Under the middle of a dresser, a flat member links the front and rear bottom rails and steadies a central foot. In mm, with x from the middle, y from the case front and z from the floor:

- The rails' edges are at y = 68 and 408. Each has a groove 8 deep, from z = 166 to 172.2.
- An 18 thick partition stands along the middle at z = 179.
- Two 6 thick dust covers come in from the sides at z = 166 to 172, as far as x = -58 and 58.
- The foot, 18 x 74 in section, passes up to z = 179, centred on y = 285. It carries the partition directly.
- A cleat under this member, its upper face at z = 161, shares the foot's sideways load: 650 N at the floor. Four 4 mm screws from the cleat reach 15 into it, at x = -40 and 40, y = 247 and 323.

500 a year, unseen in use.

Since the foot carries the weight, this piece has to hold the foot upright and resist splitting round it. Plywood does that with its crossed plies, and an 18 mm sheet fits exactly between the cleat and the partition. It is routed and left bare.

It is 130 mm wide. Each long edge has a groove 8 mm deep and 6.2 mm high for a dust cover. At both ends a tongue 6 mm thick and 7.5 mm long enters the rail's groove, and stops 0.5 mm short of its bottom so that the shoulders close.

The mortise is 18.1 x 74.2 mm, a sliding fit for gluing. Its corners are relieved with 3 mm radii, so the square foot goes in without chiselling. Four 2.8 mm pilots take the cleat's screws.

The part in CadQuery (millimetres):

```python
"""Centre bearer."""

import cadquery as cq

DEPTH = 495
OVERHANG = 5
BOARD, PLY = 18, 6  # stock thicknesses
CLEAR = 159  # under the rails and the sides
POST = 68
FOOT_Y = 285
FOOT_TOP = 74
CENTRE_W = 130
MORTISE_W, MORTISE_L, MORTISE_R = BOARD + 0.1, FOOT_TOP + 0.2, 3  # for the centre foot
CLEAT_SCREWS = [(x, FOOT_Y + y) for x in (-40, 40) for y in (-38, 38)]
RAIL_T = 20
RAIL_W, GROOVE, FIT = 70, 8, 0.2  # rear rails; depth and play of the grooves
CASE_D = DEPTH - OVERHANG
SILL = CLEAR + RAIL_T
BACK_Y = CASE_D - 2 * PLY
COVER_Z = CLEAR + (RAIL_T - PLY) / 2
REAR_RAIL_Y = BACK_Y - RAIL_W
CENTRE_Z = SILL - BOARD
PILOT = {3: 2, 3.5: 2.5, 3.9: 2.8, 4: 2.8, 4.2: 3, 4.8: 3.5}


def block(xs, ys, zs):
    """A board, rebate or groove between two values on each axis."""
    size = [abs(b - a) for a, b in (xs, ys, zs)]
    centre = tuple(sum(span) / 2 for span in (xs, ys, zs))
    return cq.Workplane("XY").box(*size).translate(centre)


def mortise():
    """For the centre foot, with relieved corners."""
    x, y, r = MORTISE_W / 2, MORTISE_L / 2, MORTISE_R
    return (
        cq.Workplane("XY", origin=(0, FOOT_Y, CENTRE_Z))
        .moveTo(x, -y)
        .lineTo(x, y)
        .threePointArc((x - r, y + r), (x - 2 * r, y))
        .lineTo(-x + 2 * r, y)
        .threePointArc((-x + r, y + r), (-x, y))
        .lineTo(-x, -y)
        .threePointArc((-x + r, -y - r), (-x + 2 * r, -y))
        .lineTo(x - 2 * r, -y)
        .threePointArc((x - r, -y - r), (x, -y))
        .close()
        .extrude(BOARD)
    )


half = CENTRE_W / 2
# stub tenons sit in the grooves of the bottom rails
bearer = block((-half, half), (POST, REAR_RAIL_Y), (CENTRE_Z, SILL)).union(
    block((-half, half), (POST - GROOVE + 0.5, REAR_RAIL_Y + GROOVE - 0.5), (COVER_Z, COVER_Z + PLY))
)
for s in (-1, 1):
    bearer = bearer.cut(
        block((s * half, s * (half - GROOVE)), (0, CASE_D), (COVER_Z, COVER_Z + PLY + FIT))
    )
bearer = bearer.cut(mortise())
pilots = (
    cq.Workplane("XY", origin=(0, 0, CENTRE_Z))
    .pushPoints(CLEAT_SCREWS)
    .circle(PILOT[4] / 2)
    .extrude(BOARD)
)

result = bearer.cut(pilots)
```
